- Pressure tube and backbone of a pneumatic cylinder; a piston slides inside it.
- Datum: either end face; the ends are 350 mm apart.
- Bore 63 H8 for lip seals and a wear ring.
- Each end takes a cap's spigot, 62.95 mm in diameter and 9 mm long. Its O-ring groove starts 3.8 mm in.
- Four M8 screws on a 56.5 mm square enter each end by 17.5 mm and clamp with 8.75 kN each.
- Magnetic switches clamp along it in T-slots: mouth 5.2, inside 6.9, depth 5 mm. They must be reachable from either side; the port side stays free.
- The caps are 75 mm square, and the barrel must not stand out past them.
- 12 bar inside, -20 to 80 °C, wiped with damp cloths.
- 20,000 a year.

Slots and screw holes run the full length, so one extruded section in 6063-T6 provides them all. It is 74 mm square, 0.5 mm inside the caps on each side.

Two T-slots lie on each of three sides. Their floor corners have a 1 mm radius, and there the wall round the sealed bore is thinnest, 2.9 mm. At 12 bar that means about 1.2 × 31.5/2.9 = 13 MPa.

The corner holes are extruded at the M8 core size, 6.8 mm, and need only tapping, 22 mm deep for the 17.5 mm of screw. The bore is honed and has a lead-in at each end, 2.5 mm long at 30 degrees. It ends before the O-ring's groove at 3.8 mm, so the ring slides in uncut and seals on the true bore. Anodising protects the surface from damp cloths.

The model, in CadQuery:

```python
"""Barrel."""

from math import radians, tan
import cadquery as cq

BORE, STROKE = 63, 300
LENGTH = 121 + STROKE  # between the mounting faces
HOLE_PITCH = 56.5  # ISO 15552: four M8 on this square
CAP_L = 35.5
FLANK = 32  # from the axis to the floors of the switch slots
BARREL_L = LENGTH - 2 * CAP_L
BARREL_W = 74
BARREL_FILLET = 0.4
SLOT_AT, SLOT_MOUTH, SLOT_W, SLOT_LIP = 15.3, 5.2, 6.9, 1.5  # T-slot for size 8 proximity switches
SLOT_FLOOR_R = 1  # the wall round the bore is thinnest at these corners
FLUTE = ((21, 0), (23.3, 2.3), (25.7, 2.3), (26.5, 0))  # beside each corner rib: place and depth
BORE_LEAD_L, BORE_LEAD_ANGLE = 2.5, 30
BARREL_TAP_L = 22
SCREW_D = 8
SCREW_CORE = 6.8


def barrel_profile():
    """The extruded barrel, before it is bored and tapped."""
    face = BARREL_W / 2
    flutes = (
        cq.Workplane("XY")
        .polyline([(face - depth, at) for at, depth in FLUTE])
        .close()
        .extrude(BARREL_L)
        .mirror("XZ", union=True)
    )
    slot_depth = face - FLANK
    chamber = slot_depth - SLOT_LIP
    slots = (
        cq.Workplane("XY")
        .pushPoints([(FLANK + chamber / 2, SLOT_AT), (FLANK + chamber / 2, -SLOT_AT)])
        .rect(chamber, SLOT_W)
        .extrude(BARREL_L)
    ).union(
        cq.Workplane("XY")
        .pushPoints([(FLANK + slot_depth / 2, SLOT_AT), (FLANK + slot_depth / 2, -SLOT_AT)])
        .rect(slot_depth, SLOT_MOUTH)
        .extrude(BARREL_L)
    )

    body = cq.Workplane("XY").rect(BARREL_W, BARREL_W).extrude(BARREL_L)
    for angle in (0, 90, 180, 270):
        body = body.cut(flutes.rotate((0, 0, 0), (0, 0, 1), angle))
        if angle != 90:  # no switch slots on the +Y side
            body = body.cut(slots.rotate((0, 0, 0), (0, 0, 1), angle))

    def outer(edge):
        return max(abs(edge.Center().x), abs(edge.Center().y))

    def inner(edge):
        return min(abs(edge.Center().x), abs(edge.Center().y))

    # lips and flutes, then slot floors, then the four corners of the barrel
    body = body.edges("|Z").filter(lambda e: outer(e) > FLANK + 0.1 and inner(e) < face - 0.1).fillet(BARREL_FILLET)
    body = body.edges("|Z").filter(lambda e: outer(e) < FLANK + 0.1).fillet(SLOT_FLOOR_R)
    return body.edges("|Z").filter(lambda e: inner(e) > face - 0.1).fillet(face - HOLE_PITCH / 2)


mouth = BORE + 2 * BORE_LEAD_L * tan(radians(BORE_LEAD_ANGLE))
bore = (
    cq.Workplane("XZ")
    .polyline([
        (0, 0),
        (mouth / 2, 0),
        (BORE / 2, BORE_LEAD_L),
        (BORE / 2, BARREL_L - BORE_LEAD_L),
        (mouth / 2, BARREL_L),
        (0, BARREL_L),
    ])
    .close()
    .revolve(360, (0, 0), (0, 1))
)

barrel = barrel_profile().cut(bore)
for end in (">Z", "<Z"):
    barrel = (
        barrel.faces(end)
        .workplane(origin=(0, 0, 0))
        .rarray(HOLE_PITCH, HOLE_PITCH, 2, 2)
        .cboreHole(SCREW_CORE, SCREW_D, BARREL_TAP_L)
    )

result = barrel
```
